Each leg of a garden-table oven ends in a sharp sheet edge that would scratch the table. Design the foot that covers it.

The leg is an open channel of 1.2 mm steel:
- 44 mm wide and 28 mm deep outside, with its two outer corners cut off by 13 x 13 mm facets;
- two lips at the open back, each reaching 8 mm in from the side;
- splayed 29 degrees from upright and cut level, so that the outer face reaches furthest down;
- a 6 mm square window in the middle of the outer face, its centre about 20 mm up from the end.

The foot must go on by hand pressure, without tools or glue, and stay on when the oven is lifted or dragged. It carries up to 100 N. It must not slide on a wet table. Four to an oven make 200,000 a year.

A soft moulding grips both the leg and the table, so I choose TPE, injection moulded along the leg's axis.

The sole is 4 mm thick and follows the leg's outline, just proud of it, so no steel edge shows or touches. It is parallel to the level cut, so it lies flat on the table although the leg leans. Its area is about 1,200 mm², and 100 N gives only 0.08 MPa.

A plug reaches up inside the channel, 16 mm at the back and about 31 mm along the outer face. At its root it is 0.5 mm oversize on the outer face and 0.36 mm at the lips, tapering to 0.2 mm at the top, so walls and lips squeeze it. It is hollow, with walls of 2 to 3 mm: they give way as it goes in, and the moulding has no thick lump that would sink. A 0.7 mm chamfer starts it.

Friction alone could let go when the foot is dragged. A barb on the outer face therefore snaps into the window; it is ramped on top for entry and flat below to hold.

CAD program (CadQuery, mm):

```python
"""Foot. Z runs up the leg from the level cut at its back; the outer face ends about 15 mm lower, so the window's centre is at z = 5."""

import math

import cadquery as cq

STOUT = 1.2
EDGE_R = 1
SPLAY = 29
LEG_W, LEG_DEPTH, LEG_FACET, SOLE, SOLE_PROUD = 44, 28, 13, 4, 0.25
LEG_LIP, LEG_BEND_R, PLUG_H, PLUG_WALL, PLUG_GRIP = 8, 1.5, 16, 2, 0.5
WINDOW, WINDOW_AT, BARB_PLAY = 6, 5, 0.7
LEVEL = cq.Plane(  # the horizontal, for a leg that is built along z
    origin=(0, 0, 0),
    xDir=(math.cos(math.radians(SPLAY)), 0, -math.sin(math.radians(SPLAY))),
    normal=(math.sin(math.radians(SPLAY)), 0, math.cos(math.radians(SPLAY))),
)


def mirrored(half):
    """Points of the right half, then those of the left half, in one run."""
    return half + [(-x, y) for x, y in reversed(half) if x]


LEG_LINE = [(y, x) for x, y in mirrored([
    (LEG_W / 2 - LEG_LIP, STOUT / 2), ((LEG_W - STOUT) / 2, STOUT / 2),
    ((LEG_W - STOUT) / 2, LEG_DEPTH - STOUT / 2 - LEG_FACET), ((LEG_W - STOUT) / 2 - LEG_FACET, LEG_DEPTH - STOUT / 2)])]


def leg_outline(grow):
    """The closed outline of a leg, so far outside the middle of its sheet."""
    line = cq.Wire.makePolygon([cq.Vector(x, y, 0) for x, y in LEG_LINE[-2:0:-1]], close=True)
    outline = line.offset2D(grow, "intersection")[0]
    return cq.Sketch().face(outline).vertices().fillet(LEG_BEND_R + max(grow + STOUT / 2, 0))


def above(height):
    """All the space above a level."""
    return cq.Workplane(LEVEL).workplane(offset=height).rect(4 * LEG_W, 4 * LEG_W).extrude(2 * LEG_W)


sole = (
    cq.Workplane("XY", origin=(0, 0, STOUT))
    .placeSketch(leg_outline(STOUT / 2 + SOLE_PROUD))
    .extrude(-LEG_DEPTH, taper=0.5)
    .cut(above(0))
)

# A hollow plug, squeezed between the leg's walls and lips; its barb catches in the window
plug = (
    cq.Workplane("XY", origin=(0, 0, -PLUG_H))
    .placeSketch(leg_outline(PLUG_GRIP - STOUT / 2))
    .extrude(2 * PLUG_H, taper=0.5)
    .faces(">Z").edges().chamfer(BARB_PLAY)
)
barb = (
    cq.Workplane("XZ", origin=(LEG_DEPTH, 0, WINDOW_AT - WINDOW / 2 + BARB_PLAY))
    .polyline([(0, 0), (0, EDGE_R), (-PLUG_WALL, WINDOW), (-PLUG_WALL, 0)])
    .close()
    .extrude(WINDOW / 2 - BARB_PLAY, both=True)
)
hollow = (
    cq.Workplane("XY", origin=(0, 0, PLUG_H))
    .placeSketch(leg_outline(-STOUT / 2 - PLUG_WALL))
    .extrude(-2 * PLUG_H, taper=1)
    .intersect(above(0))
)

result = sole.union(plug).intersect(above(-SOLE)).union(barb).cut(hollow)
```
